A linear actuator lifts the roller brush of a sweeping robot. This part holds the actuator's fixed end off the chassis side plate.

- Datum: the outer face of the side plate, which is 4 mm steel. The edge of a wide slot in the plate passes 22 mm from the part's axis.
- The actuator pulls parallel to the plate, with its centreline 30 mm out.
- Its eye is 15 mm wide and turns on a shoulder screw: 8 mm diameter, 16 mm long shoulder, M6 thread 11 mm long.
- Pull: 1,500 N rated, 1,800 N peak.
- The position on the plate must be set without a jig.
- Outdoors, with grit and splashes. 60 a year.

The eye's middle sits halfway along the 16 mm of shoulder that stand out, so the part must end 30 - 8 = 22 mm from the plate.

At peak pull the foot sees 1,800 × 30 = 54 N m. A 22 mm round with a 6 mm bore has a section modulus of about 1,040 mm³, which gives 52 MPa in mild steel, and less further out, where the bore is 8 mm. The boss is strong enough, but the plate round a plain 22 mm foot wouldn't be. At the edge of a 3 mm weld, 14 mm from the axis, the plate would bend with about 0.95 × 54,000 / (14 × 4²) = 230 MPa even without the slot, and mild steel yields at 235 MPa. So the foot has a flange 36 mm across and 6 mm thick. With a 3 mm weld that brings an unbroken plate down to about 150 MPa, but the slot would pass about 1 mm from the weld and leave almost no plate to carry the load on that side. So the side plate's designer is asked to cut this plate without the slot, which only the other one needs, for the roller's motor.

A 12 mm spigot, 4 mm long, drops into a hole in the plate and sets the position, ending flush with the inner face. From the floor of the screw's 8 mm seat the M6 bore runs right through, so the tap has a clear exit. Everything is round on one axis, so it is turned from bar, with the outer edge chamfered by 1 mm.

The M6 thread alone would be too weak to hold the screw. At peak the eye pulls 8 mm out from the boss's end, and if the shoulder ended there, 1,800 × 8 = 14.4 N m on the M6 thread's 4.77 mm core would give about 1,350 MPa, where even a 12.9 screw yields at about 1,080 MPa. Tightening couldn't make up for it, because the shoulder's narrow rim would crush the mild steel. So the bore is a reamed, flat-bottomed 8 mm for 14 mm from the outer end, and takes in part of a longer shoulder. The lift's designer is asked to change the screw for one with a 30 mm shoulder, as a 16 mm one would stand out only 2 mm. The longer shoulder stands out 16 mm and takes the bending at about 290 MPa, and 12 mm of M6 bore remain for the 11 mm thread.

The part in CadQuery (millimetres):

```python
"""Hanger boss."""

import cadquery as cq


def half_section(profile):
    """The section of a round piece, from its corners (radius, z)."""
    return cq.Workplane("XZ").polyline(profile).close()


def round_piece(profile):
    return half_section(profile).revolve(360, (0, 0, 0), (0, 1, 0))


PLATE_T = 4
HANGER_D = 22
HANGER_L = 22
HANGER_SPIGOT = 12
FLANGE_D, FLANGE_T = 36, 6  # spreads the pull over the side plate
SEAT_D, SEAT_L = 8, 14  # reamed, with a flat floor, for the inner part of the screw's 30 mm shoulder


def hanger_profile(length):
    return [
        (HANGER_SPIGOT / 2 - 0.5, -PLATE_T),
        (HANGER_SPIGOT / 2, 0.5 - PLATE_T),
        (HANGER_SPIGOT / 2, 0),
        (FLANGE_D / 2, 0),
        (FLANGE_D / 2, FLANGE_T),
        (HANGER_D / 2, FLANGE_T),
        (HANGER_D / 2, length - 1),
        (HANGER_D / 2 - 1, length),
    ]


length = HANGER_L

result = round_piece([
    (3, -PLATE_T),
    *hanger_profile(length),
    (SEAT_D / 2, length),
    (SEAT_D / 2, length - SEAT_L),
    (3, length - SEAT_L),
])
```
